Close the open ends of an aircraft's landing skids. Each skid is a steel tube, 32 mm outside and 28 mm inside, cut square at both ends; the bore is clear for at least 50 mm.

The closure keeps water, soil and grass out of the tube and covers its cut edge, which people brush past when boarding. It carries no load beyond knocks and scrapes as the skid slides on grass or concrete. It must not stand out beyond the tube's outside diameter, and may add up to 10 mm to its length. It stays in for the life of the skid. Quantity: 80 a year.

Nothing loads this piece but knocks, so a solid plug of ABS will do. At 80 a year it is turned from rod, with no mould.

The cap is 32 mm across, flush with the tube, and 6 mm thick. A 3 mm bevel round its face takes away the edge that would catch grass or a shin. Behind it a spigot reaches 20 mm into the tube. Its diameter is 27.6 mm in a 28 mm bore, which leaves 0.2 mm all round for adhesive. The last millimetre tapers to 26 mm, so that the plug finds the bore and doesn't scrape the adhesive off as it goes in.

The part in CadQuery (millimetres):

```python
"""Skid plug."""

import cadquery as cq

SKID_D = 32
SKID_WALL = 2
PLUG_L, PLUG_CAP = 20, 6
BOND = 0.2

PLUG_PROFILE = [(0, PLUG_CAP), (SKID_D / 2 - 3, PLUG_CAP), (SKID_D / 2, PLUG_CAP - 3), (SKID_D / 2, 0), (SKID_D / 2 - SKID_WALL - BOND, 0),
    (SKID_D / 2 - SKID_WALL - BOND, 1 - PLUG_L), (SKID_D / 2 - SKID_WALL - 1, -PLUG_L), (0, -PLUG_L)]

result = cq.Workplane("XZ").polyline(PLUG_PROFILE).close().revolve(360, (0, 0), (0, 1))
```
